Joins a gear motor's shaft to a floating coupling disc. Heights are from the motor plate's top face.

- Shaft: 3 mm, with a flat 1 mm from its axis; it ends at 3.5 mm.
- A plastic thrust washer, 5.6 mm across and 0.5 mm thick, lies on the plate round the shaft.
- Two screw heads, 3.2 mm across and 1.3 mm high, stand 4.5 mm either side of the axis.
- The disc is 8 mm across, with its lower face at 3.9 mm. Its slot there is 2.5 mm wide and 1.5 mm deep, and runs square to the shaft's flat.
- Torque 0.18 N m at peak; thrust toward the plate up to 50 N.
- The disc must be free to slide along its slot.
- Closed, dry space; 1,000 a year.

The screw heads leave a radius of only 2.9 mm beside the shaft, while the disc needs a drive as wide as itself. So the hub is stepped. A foot 5.4 mm across passes between the heads with 0.2 mm to spare. At 1.6 mm above the plate it widens to 8 mm, which is 0.3 mm above them.

The foot stands on the washer and takes the thrust there, not on the motor's shaft. The hub's shoulder meets the disc at 3.9 mm, and a ridge 2.48 mm wide and 1.3 mm high enters the slot.

The bore is 3.05 mm with a broached flat, so the hub slides on and needs no set screw, for which there is no height. It runs right through and splits the ridge into two lugs.

Stainless 303 turns cleanly at this size and does not rust. The hub is turned, the ridge milled, and the bore drilled and broached.

The part in CadQuery (millimetres):

```python
"""Valve hub. Its foot stands on z = 0, the washer's top, 0.5 above the motor plate."""

import math
import cadquery as cq

SWING_BORE = 3.05
SPOOL_COLLAR = -2.1
COUPLER_D = 8
COUPLER_T = 4
DOG = (2.5, 1.3)
VALVE_GAP = 10
SPOOL_WASHER = 0.5


def flatted_bore(length):
    """Up z, for the 3 mm shaft of a gear motor."""
    radius = SWING_BORE / 2
    flat = radius - 0.5
    half = math.sqrt(radius**2 - flat**2)
    return (
        cq.Workplane("XY")
        .moveTo(-half, flat)
        .threePointArc((0, -radius), (half, flat))
        .close()
        .extrude(length)
    )


VALVE_HUB = VALVE_GAP + SPOOL_COLLAR - COUPLER_T - SPOOL_WASHER


def leave_dog(body):
    """Of the round that stands on z = VALVE_HUB, only a ridge along y stays."""
    width, height = DOG
    x = width / 2 - 0.01 + COUPLER_D / 2
    sides = (
        cq.Workplane("XY", origin=(0, 0, VALVE_HUB))
        .pushPoints([(-x, 0), (x, 0)])
        .rect(COUPLER_D, 2 * COUPLER_D)
        .extrude(height)
    )
    return body.cut(sides)


def valve_hub_blank():
    top = VALVE_HUB + DOG[1]
    return (
        cq.Workplane("XZ")
        .polyline([(0, 0), (2.7, 0), (2.7, 1.1), (COUPLER_D / 2, 1.1), (COUPLER_D / 2, top), (0, top)])  # its foot passes between the motor's screws
        .close()
        .revolve(360, (0, 0, 0), (0, 1, 0))
    )


result = leave_dog(valve_hub_blank()).cut(flatted_bore(VALVE_HUB + DOG[1]))
```
